Design the front end of a small video aircraft, 3,000 a year. It holds two cameras and takes the first knock in a grass landing.

Datum: centreline, belly height, y aft from the nose face; x counts toward the aircraft's left, z up.
- It is glued to the body at y = 28 (at z = 31; the seam leans aft by 2 degrees toward the top), where body and lid together are 140 mm wide and 64 mm high. The body's bay there is 61 mm to each side, with its floor at z = 8.5.
- Action camera: case up to 60 x 42 mm round x = -15, z = 31, up to 130 g, pressed forward from behind. Its front lies at y = 11, its lens (23 mm across, 6 mm long) at x = 0, z = 36. Display and mode button are at x = -32, z = 39 and 20; the shutter, 8 mm across, is on top at y = 20.
- Pilot camera: 26 mm square, lens 18 mm across and 10 mm long, at x = 34.5, z = 36.
- The lid's tongue, 22 x 2 mm, enters 8 mm at z = 55.5.
- Up to 60 g of lead for balance.

A 10 g stop puts 13 N on the action camera.

The nose must cushion two cameras and leave their lenses and controls free. I mould it in bead foam, drawn fore and aft, so both camera pockets open toward the body with 1.5 degrees of draft. A slide forms the shutter hole, which runs across that direction.

The foam is 11 mm thick ahead of the cases at lens height. The action lens ends 5 mm behind the face. The pilot's ends 1 mm behind at its centre and about flush at its upper rim; the face leans, so the foam below touches first. The large opening flares from 25 to 35 mm to keep the wide view clear. The 61 x 43 mm pocket takes the largest case with 1 mm to spare.

Under the pilot camera a 31 x 8 mm pocket, 21 mm long, holds about 59 g of lead near the front. Centred under that camera, its wall to the action camera's pocket would thin to 2.5 mm at the back, and the shop moulds no foam under 3 mm. So the lead's pocket lies 1 mm farther out, at x = 35.5. The wall is 3.5 mm at its thinnest, and whether that fills is to be tested. Two tapered spigots, 5.5 mm long, stand on the bay's floor against its walls and locate the nose while the glue sets.

The model, in FreeCAD:

```python
"""Nose."""

import math
import FreeCAD as App
import Part
from FreeCAD import Vector


def tan(degrees):
    return math.tan(math.radians(degrees))


DRAFT = 1.5  # all foam walls
GLUE = 0.1  # bond line and play of glued parts
HALF_WIDTH, TAPER = 70, 5  # at the nose seam; the flanks close in toward the tail
SEAM_Y, SEAM_LEAN = 28, 2
SEAT_Z = 31  # the lid (hatch) lies on the body at this height
FULLNESS = 3.7  # of the deck's section: 2 is an ellipse
DECK_BASE = (30, 21)  # where the section springs from, at the seam and at the tail
NOSE = [(0, 54, 10, 54, 9), (1, 59.5, 6.5, 57, 10), (3, 63.5, 4.3, 59.5, 11), (7, 66.8, 2.5, 61.5, 12), (13, 68.7, 1.7, 63.3, 13), (20, 69.4, 1.3, 64.5, 14), (SEAM_Y, HALF_WIDTH, 1, 65.2, 14)]  # y, half width, keel, crown, chine radius
FACE_LEAN = 8
LENS_Z = 36
LENS_MOUTH, LENS_THROAT = 35, 25
CONTROLS_X = -32  # the action camera's display, mode button and shutter lie in one plane
WINDOW, WINDOW_Z = (17, 19), 39
MODE_D, MODE_Z = 11, 20
SHUTTER, SHUTTER_Y = (9, 14), 18
PILOT_X, PILOT_HOLE = 34.5, 19
ACTION = (59, 21, 41)
ACTION_LENS_INSET = (14.5, 15.5)
ACTION_POCKET = (61, 43)
CAMERA_Y = 11  # front of both cases
PILOT = (26, 18, 26)
TRIM_POCKET, TRIM_X, TRIM_Y = (31, 8), 35.5, 7  # under the pilot camera, for up to 60 g of lead trim weights; 1 mm off its middle, to keep over 3 mm of foam beside the action camera
SPIGOT = (7, 12, 5.5)  # two locate the nose in the corners of the bay: width, height, length
TONGUE, TONGUE_Y, TONGUE_Z, TONGUE_SWING = (22, 30), 36, 56.5, 2
BAY_WALL = 8
FLOOR_Z = 8.5
THIN_PLY = 2
PLATE_Z = FLOOR_Z + THIN_PLY


def flank(y, z=SEAT_Z):
    return HALF_WIDTH - (y - SEAM_Y) * tan(TAPER) - (SEAT_Z - z) * tan(DRAFT)


def rounded_rectangle(width, high, at, z, radius):
    """A wire at height z, centred on at."""
    a, b = width / 2 - radius, high / 2 - radius
    corners = []
    for k, (x, y) in enumerate([(a, b), (-a, b), (-a, -b), (a, -b)]):
        angles = [math.radians(90 * k + turn) for turn in (0, 45, 90)]
        corners.append([Vector(at[0] + x + radius * math.cos(t), at[1] + y + radius * math.sin(t), z) for t in angles])
    edges = []
    for k, corner in enumerate(corners):
        edges.append(Part.Arc(*corner).toShape())
        edges.append(Part.LineSegment(corner[2], corners[(k + 1) % 4][0]).toShape())
    return Part.Wire(edges)


def pocket(size, at, z0, z1, radius=2):
    """A drafted room with round corners: its size holds at z0, and it opens toward z1."""
    sections = []
    for z in (z0, z1):
        grow = abs(z - z0) * tan(DRAFT)
        sections.append(rounded_rectangle(size[0] + 2 * grow, size[1] + 2 * grow, at, z, radius + grow))
    return Part.makeLoft(sections, True, True)


def round_pocket(d, at, z0, z1):
    return Part.makeCone(d / 2, d / 2 + (z1 - z0) * tan(DRAFT), z1 - z0, Vector(at[0], at[1], z0))


def clamped_spline(points, start, end):
    """A cubic spline through points at the parameters 0, 1, 2 and so on, with set derivatives at its ends."""
    last = len(points) - 1
    ratios, parts = [0], [start]
    for i in range(1, last):
        ratios.append(1 / (4 - ratios[-1]))
        parts.append(((points[i + 1] - points[i - 1]) * 3 - parts[-1]) * ratios[-1])
    slopes = [end] * (last + 1)
    for i in range(last - 1, -1, -1):
        slopes[i] = parts[i] - slopes[i + 1] * ratios[i]
    poles = [points[0], points[0] + start * (1 / 3)]
    for i in range(1, last):
        poles.append((points[i] + slopes[i] * (1 / 3)) * 2 - (points[i + 1] - slopes[i + 1] * (1 / 3)))
    poles += [points[-1] - end * (1 / 3), points[-1]]
    curve = Part.BSplineCurve()
    curve.buildFromPolesMultsKnots(poles, [4] + [1] * (last - 1) + [4], [float(k) for k in range(last + 1)], False, 3)
    return curve.toShape()


def arch(place, half, base, crown, power):
    """The upper half of a section, from left to right; place gives the point for (x, z)."""
    high, turns = crown - base, [k * math.pi / 400 for k in range(401)]
    lean = high * tan(DRAFT)
    rise = [math.sin(t) ** (2 / power) if 0 < k < 400 else 0 for k, t in enumerate(turns)]
    fine = [place((half - lean * r) * math.copysign(abs(math.cos(t)) ** (2 / power), math.cos(t)), base + high * r) for t, r in zip(turns, rise)]
    run = [0]
    for a, b in zip(fine, fine[1:]):
        run.append(run[-1] + (b - a).Length)
    points = [fine[0]]
    for k in range(1, 16):
        s = run[-1] * k / 16
        i = max(j for j, r in enumerate(run) if r <= s)
        points.append(fine[i] + (fine[i + 1] - fine[i]) * ((s - run[i]) / (run[i + 1] - run[i])))
    points.append(fine[-1])
    start = place(half - lean, crown) - fine[0]
    end = fine[-1] - place(lean - half, crown)
    step = run[-1] / 16
    return clamped_spline(points, start * (step / start.Length), end * (step / end.Length))


def trough(place, half, rim, keel, radius):
    """The lower half of a section, from right to left: flat flanks, round chines, a flat belly."""
    centre = half - (rim - keel - radius) * tan(DRAFT) - radius / math.cos(math.radians(DRAFT))

    def chine(s, a):
        return place(s * (centre + radius * math.cos(math.radians(a))), keel + radius - radius * math.sin(math.radians(a)))

    return [
        Part.LineSegment(place(-half, rim), chine(-1, DRAFT)).toShape(),
        Part.Arc(chine(-1, DRAFT), chine(-1, 45), chine(-1, 90)).toShape(),
        Part.LineSegment(chine(-1, 90), chine(1, 90)).toShape(),
        Part.Arc(chine(1, 90), chine(1, 45), chine(1, DRAFT)).toShape(),
        Part.LineSegment(chine(1, DRAFT), place(half, rim)).toShape(),
    ]


def station(y, lean=0, pivot=LENS_Z):
    return lambda x, z: Vector(x, y + (z - pivot) * tan(lean), z)


def nose_skin():
    sections = []
    for y, half, keel, crown, radius in NOSE:
        share = y / SEAM_Y
        place = station(y, FACE_LEAN + (SEAM_LEAN - FACE_LEAN) * share, LENS_Z + (SEAT_Z - LENS_Z) * share)
        sections.append(Part.Wire([arch(place, half, DECK_BASE[0], crown, FULLNESS), *trough(place, half, DECK_BASE[0], keel, radius)]))
    return Part.makeLoft(sections, True, False, False, 8)


ACTION_X = ACTION_LENS_INSET[0] - ACTION[0] / 2
ACTION_Z = LENS_Z + ACTION_LENS_INSET[1] - ACTION[2] / 2
FORWARD = App.Placement(Vector(0, 0, 0), App.Rotation(Vector(1, 0, 0), 90)).toMatrix()  # its z points ahead, its y up


def nose_openings():
    """Lens funnel, display window, mode button and pilot lens holes, drawn out forward."""
    flare = (LENS_MOUTH - LENS_THROAT) / 2 / (CAMERA_Y - 3)
    profile = Part.makePolygon([
        Vector(0, -8, LENS_Z),
        Vector(0, CAMERA_Y + 1, LENS_Z),
        Vector(0, CAMERA_Y + 1, LENS_Z + LENS_THROAT / 2 - 0.2),
        Vector(0, CAMERA_Y - 3, LENS_Z + LENS_THROAT / 2),
        Vector(0, -8, LENS_Z + LENS_MOUTH / 2 + 8 * flare),
        Vector(0, -8, LENS_Z),
    ])
    funnel = Part.Face(profile).revolve(Vector(0, 0, LENS_Z), Vector(0, 1, 0), 360)
    holes = [
        pocket(WINDOW, (CONTROLS_X, WINDOW_Z), -CAMERA_Y - 1, 8),
        round_pocket(MODE_D, (CONTROLS_X, MODE_Z), -CAMERA_Y - 1, 8),
        round_pocket(PILOT_HOLE, (PILOT_X, LENS_Z), -CAMERA_Y - 1, 8),
    ]
    return funnel.multiFuse([hole.transformed(FORWARD) for hole in holes])


def nose_rooms():
    """Pockets for the two cameras, the trim weights and the hatch tongue, drawn out aft."""
    aft = -SEAM_Y - 6
    rooms = [
        pocket(ACTION_POCKET, (ACTION_X, ACTION_Z + (ACTION_POCKET[1] - ACTION[2]) / 2), -CAMERA_Y, aft),
        pocket(TRIM_POCKET, (TRIM_X, PLATE_Z + TRIM_POCKET[1] / 2), -TRIM_Y, aft),
        pocket((PILOT[0] + GLUE, PILOT[2] + GLUE), (PILOT_X, LENS_Z), -CAMERA_Y, aft),
        pocket((TONGUE[0] + 1, THIN_PLY + TONGUE_SWING), (0, TONGUE_Z - (THIN_PLY + TONGUE_SWING) / 2), TONGUE[1] / 2 - TONGUE_Y + 1, aft, 0.5),
    ]
    rooms = [room.transformed(FORWARD) for room in rooms]
    return rooms[0].multiFuse(rooms[1:])


def shutter_hole():
    return pocket(SHUTTER, (CONTROLS_X, SHUTTER_Y), ACTION_Z + ACTION[2] / 2, 100)


def nose_spigots():
    """They stand on the bay's floor and against its walls, and taper to lead in."""
    width, high, length = SPIGOT
    sections = []
    for y in (SEAM_Y - 2, SEAM_Y + length):
        inner, outer, taper = bay_half(SEAM_Y) - width, bay_half(y) - GLUE, (y - SEAM_Y + 1) * tan(DRAFT)
        middle = ((inner + taper + outer) / 2, FLOOR_Z + high / 2)
        sections.append(rounded_rectangle(outer - inner - taper, high - 2 * taper, middle, -y, 1))
    spigot = Part.makeLoft(sections, True, True)
    spigots = [spigot, spigot.mirror(Vector(0, 0, 0), Vector(1, 0, 0))]
    return [s.transformed(FORWARD) for s in spigots]


def make_nose():
    nose = nose_skin().multiFuse(nose_spigots())
    nose = nose.cut(nose_rooms())
    nose = nose.cut(nose_openings())
    nose = nose.cut(shutter_hole())
    return nose.removeSplitter()


def bay_half(y):
    return flank(y, FLOOR_Z) - BAY_WALL


result = make_nose()
Part.show(result)
```
